- Carries a drone's battery leads over ropes that are tied round its side beam, so that the ropes can't chafe them.
- Datum: the middle between the two rope turns, on the beam's flat inner face.
- Rope: 10 mm, turns centred 16 mm either side of the datum, standing about 11 mm off the face.
- The turns must stay there when the tow line pulls sideways, with up to 200 N on one beam.
- Beam: aluminium box, 72 mm high, 1.5 mm wall, no access from inside.
- Leads: a braided bundle 17.5 mm thick, tied to a 19 mm square mount on top.
- Two per aircraft, 60,000 a year.

A strip bent into a flat-topped hat does both jobs: its top carries the leads, and its legs fence the rope in. It is stamped from 1.5 mm 5052-H32, which bends without cracking.

The opening is 60 mm long and 15 mm high. That leaves 4 mm over the rope and 9 mm beside each turn, so the rope can be threaded through and its turns checked. Knots don't fit under the top, as two crossing strands are 20 mm thick; they are tied below the beam, clear of the strip. The strip is 30 mm wide, enough for the 19 mm tie mount.

If a turn pushes a leg with 200 N, 6 mm above the beam, the bend sees 1.2 N m, or about 107 MPa on 30 × 1.5 mm; the alloy yields near 190 MPa. Each foot is 17 mm long and takes one 4 mm blind rivet, since the box can't be reached from inside.

A turn that is pulled sideways bends round the legs' long edges, and would chafe on them if they were left square. The strip's long edges are therefore rounded to 0.5 mm on both faces. The stamping tool coins them before it bends the strip.

The model, in build123d:

```python
"""Cable bridge. Carries the battery leads over the bridle's turns, and keeps these from sliding along the beam."""

import math
from build123d import *

DRAFT = 1.5
SIDES = (1, -1)
BRIDGE_SPAN = 60
BRIDGE_RISE = 15
BRIDGE_FOOT = 17
BRIDGE_W = 30
BRIDGE_SHEET = 1.5
BRIDGE_EDGE = 0.5  # coined along the strip, where a turn bends round a leg
BRIDGE_RIVETS = [(s * (BRIDGE_SPAN / 2 + 10), 0) for s in SIDES]
ADD = Mode.ADD
CUT = Mode.SUBTRACT
X = Vector(1, 0, 0)
Y = Vector(0, 1, 0)


def tan(angle):
    return math.tan(math.radians(angle))


def both_sides(right):
    """A symmetric polygon from its right half, listed toward +y."""
    return [*right, *((-p[0], *p[1:]) for p in reversed(right))]


def polygon(points):
    return Face(Wire.make_polygon([Vector(*p) for p in points]))


def posts(spots, d, start, end, on=Plane.XY, draft=DRAFT, mode=ADD):
    """A pattern of round bosses, or cored holes, d across at start."""
    top = d / 2 - abs(end - start) * tan(draft)
    post = revolve(polygon([(0, 0, start), (d / 2, 0, start), (top, 0, end), (0, 0, end)]), Axis.Z, mode=Mode.PRIVATE).solid()
    add([on.location * Pos(*at) * post for at in spots], mode=mode)


SIDE = Plane.XZ

t, half, top = BRIDGE_SHEET, BRIDGE_SPAN / 2, BRIDGE_RISE + BRIDGE_SHEET / 2
right = [(half + BRIDGE_FOOT, t / 2), (half + t / 2, t / 2), (half + t / 2, top)]
with BuildPart() as bridge:
    with BuildLine(SIDE) as middle:
        FilletPolyline(*both_sides(right), radius=1.5 * t)
    with BuildSketch(Plane((half + BRIDGE_FOOT, 0, t / 2), x_dir=Y, z_dir=X)):
        Rectangle(BRIDGE_W, t)
    sweep(path=middle.wire())
    long_edges = [e for e in bridge.edges() if abs(e.center().Y) > BRIDGE_W / 2 - 0.1 and abs(e.center().X) < half + BRIDGE_FOOT - 0.1]
    fillet(long_edges, BRIDGE_EDGE)
    posts(BRIDGE_RIVETS, 4.1, -1, t + 1, draft=0, mode=CUT)

result = bridge.part
```
